- Job: closes the bottom of a generator set's control cabinet, in front of the 400 V studs for the customer's cable. The operator takes it off to connect the cable, while the generator's side of the breaker stays covered.
- Datum: the cabinet's front face, on its centre line, at its foot.
- The cabinet is 316 wide. Its front edges turn inward by 22 on both sides and carry M5 threads 147 from the centre, at heights 95 and 180.
- The next cover starts at height 201.
- The canopy's sill with its seal stands 26 in front of the closed cover, up to height 72.
- The live studs end 12 behind the datum face. At least 5.5 of air must remain when someone leans on the cover with 100 N.
- Indoors of a lined canopy, with engine vibration. 400 a year.

Bare studs at 400 V end 12 behind this cover, so it has to stay stiff under a hand. I use one flat piece of 1.9 DC01, laser-cut and powder coated.

It rests on the cabinet's turned-in edges, 272 apart. With 100 N in the middle, a strip 194 high bends by 100 x 272³ / (48 x 210,000 x 111) = 1.8 mm. That leaves about 10 of air, against the 5.5 asked for.

The cover runs from height 5 to 199, which leaves a gap of 2 under the next cover. It spans the cabinet's full 316, and its corners are rounded to 3.

Four 6 mm holes take the M5 screws. The lower pair, at 95, is 23 above the sill's seal, so a screwdriver reaches it straight from the front. The part below has no screws, but the cabinet's edges back it down both sides. Being flat, the cover lifts out through the 26 mm behind the sill.

CAD program (FreeCAD, mm):

```python
"""Terminal cover. Opens the load's terminals alone; the generator's side of the breaker stays covered."""

import FreeCAD as App
import Part
from FreeCAD import Vector

SKIN = 1.9
CABINET = (316, 800, 140)
COVER_SPLIT = 200
PANEL_SCREW_U, COVER_SCREWS, PANEL_SCREWS = 147, (95, 180, 230, 500), (560, 770)  # the lowest lie above the sill's lip


def cabinet_cover(low, high):
    cover = Part.makeBox(CABINET[0], high - low, SKIN, Vector(-CABINET[0] / 2, low, -SKIN))
    cover = cover.makeFillet(3, [e for e in cover.Edges if e.BoundBox.ZLength > SKIN / 2])
    holes = [
        Part.makeCylinder(6 / 2, SKIN + 2, Vector(u, v, -SKIN - 1))
        for u in (-PANEL_SCREW_U, PANEL_SCREW_U)
        for v in COVER_SCREWS + PANEL_SCREWS
        if low < v < high
    ]
    return cover.cut(holes)


result = cabinet_cover(5, COVER_SPLIT - 1)
Part.show(result)
```
